Both ends of an open HTD 5M toothed belt (15 mm wide, 1.8 mm thick without its teeth, 5 mm pitch, teeth inside the loop) must be joined to a lift's carriage, which then travels 900 mm between two rubber stops whose near sides are 980 mm apart. The carriage's face lies 24 mm from the mast's, with the belt's middle halfway between; the other run of the belt passes 38.8 mm to the side, and the stops, 20 mm round and standing 18 mm out from the mast, sit midway between the two runs. Two 5.5 mm holes in the carriage, 56 mm apart, lie 14.4 mm beside the clamped run, towards the other. The drive pulls with 700 N at most, and 100 are needed a year.

The stops fix the length: 980 − 900 = 80 mm, so the block's own ends are the lift's end faces. It is 20 mm high, which leaves 4 mm to the mast, enough for a 2.5 mm cover over the belt.

I mill it from 6061 flat bar, 36 mm wide, which stays clear of the other run. The belt goes in edgewise, into a slit 2 mm wide and 16 mm deep. Along it lie sixteen round tooth spaces of 3.2 mm at the belt's pitch, eight for each end, so each tooth carries 700 / 8 = 88 N from the drive, and besides that an eighth of the tension left in the slack end. The tooth spaces are simply drilled in a row, and then the slit is sawn along them; no form cutter is needed.

Two M5 threads face the carriage. Four M3 threads on the other side hold the cover, so the belt can be shut in while the clamp is still loose in the fitter's hand.

The part in CadQuery (millimetres):

```python
"""Belt clamp. Both ends of the open belt are pushed edgewise into its toothed slot, eight teeth each, and shut in by the cover. Only then is it screwed to the carriage. The origin lies in the middle of the face on the carriage; z points to the mast, y along the lift's travel, and x towards the belt's other run."""

import cadquery as cq

MAST_X = -15
BELT_PITCH = 5
BELT_W = 15
BELT_T = 1.8
PULLEY_D = 37
CLAMP, CLAMP_X, CLAMP_SCREW, CLAMP_COVER_T = (36, 80, 20), -23, 28, 2.5
SHOULDER = (46, 0, 1404)
PITCH = {2.5: 0.45, 3: 0.5, 4: 0.7, 5: 0.8, 6: 1}
SUNK_BY = 0.1
UP = (0, 0, 1)
DOWN = (0, 0, -1)


def corners(x, y):
    return [(i * x, j * y) for i in (-1, 1) for j in (-1, 1)]


def on_face(points, z, way=UP):
    """The mouths of holes, with z pointing out of the work."""
    return cq.Workplane(cq.Plane((0, 0, z), (1, 0, 0), way)).pushPoints(points)


def tap(spots, d, engaged):
    """Blind thread for a screw that goes in so far: run-out for the tap, and the drill's point."""
    thread, core = engaged + 1.5 * PITCH[d] + 0.1, d - PITCH[d]
    floor = thread + 1.5 * PITCH[d] + 0.1
    outline = [(0, 0.5), (d, 0.5), (d, -thread), (core, -thread), (core, -floor), (0, -floor - core * 0.18)]
    tool = (
        cq.Workplane("XZ")
        .polyline([(diameter / 2, z) for diameter, z in outline])
        .close()
        .revolve(360, (0, 0, 0), (0, 1, 0))
        .val()
    )
    return spots.eachpoint(lambda spot: tool.moved(spot), useLocalCoordinates=True)


CLAMP_FEET = [(MAST_X - SHOULDER[0] - 5, side * CLAMP_SCREW) for side in (-1, 1)]
BELT_SLOT_X, BELT_SLOT_W, BELT_SLOT_DEPTH = MAST_X - CLAMP_X - PULLEY_D / 2 - BELT_T / 2, 2, BELT_W + 1
CLAMP_TEETH, CLAMP_TOOTH_D = [(BELT_SLOT_X + 1.5, BELT_PITCH * (k + 0.5)) for k in range(-8, 8)], 3.2
CLAMP_COVER_FEET = [(4 + x, y) for x, y in corners(7, 16)]

width, length, height = CLAMP
result = (
    cq.Workplane("XY")
    .box(width, length, height, centered=(True, True, False))
    .faces(">Z")
    .workplane(origin=(0, 0, 0))
    .moveTo(BELT_SLOT_X, 0)
    .rect(BELT_SLOT_W, length)
    .cutBlind(-BELT_SLOT_DEPTH)
    .pushPoints(CLAMP_TEETH)
    .circle(CLAMP_TOOTH_D / 2)
    .cutBlind(-BELT_SLOT_DEPTH)
    .cut(tap(on_face([(x + SHOULDER[0] - CLAMP_X, y) for x, y in CLAMP_FEET], 0, DOWN), 5, 10))
    .cut(tap(on_face(CLAMP_COVER_FEET, height), 3, 8 + SUNK_BY - CLAMP_COVER_T))
)
```
